A tape feeder pulls off cover film between a driven wheel and a roller. This arm presses the roller down, and a thumb on its tail opens the nip. It serves lanes at 24 mm pitch, with neighbours on both sides.

Datum: the axis of the 8 mm pivot rod; x runs toward the roller, z up.

- Roller: 18 mm across, 8.6 long, on a 4 × 22 mm pin at x = 33, z = 0.
- Wheel: 44 mm across, centred on x = 27.6, z = −30.5.
- Spring: 6 mm across, standing at x = −18 from z = −8, and giving 9.6 N at 22 mm length.
- The spring's bar is 12 mm wide, centred on x = −18, with its top at z = −6.
- The nip needs about 5 N, and must open at least 5 mm without crushing the spring.

1,200 a year.

The spring acts 18 mm behind the pivot and the roller 33 mm ahead, so the nip gets 9.6 × 18 / 33 = 5.2 N.

I mill the arm from aluminium, 23.8 mm wide, which leaves 0.2 mm of play in the lane. The nose is slotted 9 mm wide for the 8.6 mm roller, and the pin is pressed through both cheeks of this fork. The underside stays more than 2 mm above the wheel. The spring sits in a blind 7.5 mm pocket that ends at z = 14, with 4 mm of metal above it.

The tail reaches 67 mm back, to give the thumb leverage, and has two 3.4 mm holes. A lug under it meets the spring's bar after 12° of travel. By then the roller has risen 33 × sin 12° = 6.9 mm, and the spring is not yet solid.

The part in CadQuery (millimetres):

```python
"""Wide lever."""

import math
import cadquery as cq

LEAD_IN = 0.4
PRESS = 0.01
WIDE_STATION = 24
LEVER_NOSE = 33
PIVOT, SPRING_BAR, SPRING_BAR_AT, LEVER_SPRING_Z, LEVER_LIFT = 8, 12, (-18, -12), (-8, 14), 12

LEVER_BACK, LEVER_PLAY = [(-67, 9, 1), (-67, 18, 1), (22, 18, 4)], 0.2
BAR_TOP = SPRING_BAR_AT[1] + SPRING_BAR / 2
room = WIDE_STATION

w, lift = (room - LEVER_PLAY) / 2, math.radians(LEVER_LIFT)
lug = BAR_TOP * math.cos(lift) - (SPRING_BAR_AT[0] - SPRING_BAR / 2) * math.sin(lift)

# Corners (x, z, radius)
corners = [*LEVER_BACK, (39, 3, 4), (37, -5.5, 4), (-7, -7, 6), (-8.5, 6, 3.5), (-23, 6.5, 3.5), (-23, lug, 0.5), (-27, lug, 1), (-36, 7.5, 4)]
p = cq.Workplane("XZ").polyline([c[:2] for c in corners]).close().extrude(w, both=True)
for x, z, radius in corners:
    p = p.edges(cq.selectors.NearestToPointSelector((x, 0, z))).fillet(radius)

# Slot in the nose
slot = (
    cq.Workplane("XY", origin=(LEVER_NOSE - 14, 0, -10))
    .box(50 - (LEVER_NOSE - 14), 9, 30, centered=(False, True, False))
    .edges("|Z")
    .fillet(4.2)
)
p = p.cut(slot)

# Pivot hole
p = p.cut(cq.Workplane("XZ").circle((PIVOT + 0.1) / 2).extrude(w, both=True))

# A reamed or bored H7 hole with its lead-in.
p = p.cut(cq.Workplane("XZ").center(LEVER_NOSE, 0).circle((4 - 2 * PRESS) / 2).extrude(w, both=True))
p = p.edges(cq.selectors.NearestToPointSelector((LEVER_NOSE, -w, 0))).chamfer(LEAD_IN)

# Spring pocket
p = p.cut(
    cq.Workplane("XY", origin=(SPRING_BAR_AT[0], 0, 4))
    .circle(7.5 / 2)
    .extrude(LEVER_SPRING_Z[1] - 4)
)

# Screw holes in the back
p = p.cut(
    cq.Workplane("XY", origin=(0, 0, 18))
    .pushPoints([(-58, 0), (-42, 0)])
    .circle(3.4 / 2)
    .extrude(-11)
)

result = p
```
